We need the spindle that carries a hand lever's torque, 15 N m at worst, through the wall of a 10 bar air valve to its ball. Heights run outward from the ball's centre.

The ball has a slot 8.2 mm wide with its floor at 18 mm; the ball's surface is at 25 mm. The housing has a 17.4 mm counterbore up to 28.5 mm, then a short lead-in cone and a 14 mm bore up to 44.5 mm. The spindle is put in from inside and must never blow out. A thrust washer, 14 x 17 x 1 mm, goes against the counterbore's end. Two O-rings, 11.5 x 1.5 mm, seal the bore.

The lever is 4 mm thick with its underside at 45 mm. Its hole is 14.2 mm round with flats 8.8 mm apart, which lie square to the ball's slot. A 0.8 mm lock washer and an M8 dome nut, threaded 9.6 mm deep, hold it. Make 5,000 a year.

Because it goes in from inside, a collar can do the holding: 17 mm across and 2 mm thick, from 25.5 to 27.5 mm, bearing on the housing through the washer. Pressure only pushes it tighter.

The shaft is 13.9 mm. At its inner end a tongue 8.0 mm thick reaches to 18.3 mm, just off the slot's floor. This is the weakest section in twist: 15 N m gives about 15,000 / (0.235 × 13 × 8²) = 77 MPa, which free-cutting brass C360 carries.

Two grooves at 33 and 38 mm, 2 mm wide and 11.5 mm at the bottom, squeeze the O-rings by 17 %.

From 45 mm outward the shaft has flats 8.5 mm apart, and the step below them carries the lever. The round part ends at 48.5 mm, 0.5 mm under the lever's top, so the nut clamps the lever and not the shaft. The M8 thread ends at 58.8 mm, short of the dome's bottom. It is turned, then milled.

The model, in CadQuery:

```python
"""Discharge stem. The lever's flats run along x, the tongue along y."""

import cadquery as cq

RELIEF = 1.6  # width of a thread relief, in pitches

lever_z = 45
lever_t = 4
screw_d, screw_pitch = 8, 1.25
ball_d = 50
slot, slot_floor = 8.2, 18
stem_d, stem_flats, stem_top = 14, 8.5, 58.8
collar_d, collar_z, collar_t = 17, 25.5, 2
ring_bore, ring_groove = 11.5, 2
rings = (33, 38)  # O-rings squeezed 17 %

STEM_PLAY = 0.1
SLOT_PLAY = 0.2
END_PLAY = 0.3
CLAMP_GAP = 0.5


def root(d, pitch):
    """The diameter of a bolt thread's relief and lead-in."""
    return round(d - 1.4 * pitch, 1)


def revolved(points):
    """Revolves an outline of (diameter, z) about z."""
    outline = cq.Workplane("XZ").polyline([(d / 2, z) for d, z in points]).close()
    return outline.revolve(360, (0, 0, 0), (0, 1, 0))


def male(d, pitch, tip, shoulder):
    """Outline of a bolt thread that points down: lead-in, thread and relief."""
    core = root(d, pitch)
    lead, relief = (d - core) / 2, shoulder - RELIEF * pitch
    return [(core, tip), (d, tip + lead), (d, relief), (core, relief), (core, shoulder)]


def stem_outline():
    d, tip = stem_d - STEM_PLAY, slot_floor + END_PLAY
    collar, shoulder = collar_z + collar_t, lever_z + lever_t - CLAMP_GAP
    screw = [(size, -z) for size, z in male(screw_d, screw_pitch, -stem_top, -shoulder)]
    return [(d, tip), (d, collar_z), (collar_d, collar_z), (collar_d, collar), (d, collar), (d, shoulder), *screw[::-1]]


tongue_top = ball_d / 2 + END_PLAY

stem = revolved([(0, slot_floor + END_PLAY), *stem_outline(), (0, stem_top)])

flat_y = (stem_flats + stem_d) / 2
stem = stem.cut(
    cq.Workplane("XY", origin=(0, 0, lever_z))
    .pushPoints([(0, -flat_y), (0, flat_y)])
    .rect(stem_d, stem_d)
    .extrude(stem_top)
)

tongue_x = (slot - SLOT_PLAY + stem_d) / 2
stem = stem.cut(
    cq.Workplane("XY")
    .pushPoints([(-tongue_x, 0), (tongue_x, 0)])
    .rect(stem_d, stem_d)
    .extrude(tongue_top)
)

for z in rings:
    stem = stem.cut(
        cq.Workplane("XY", origin=(0, 0, z))
        .circle(stem_d / 2)
        .circle(ring_bore / 2)
        .extrude(ring_groove / 2, both=True)
    )

result = stem
```
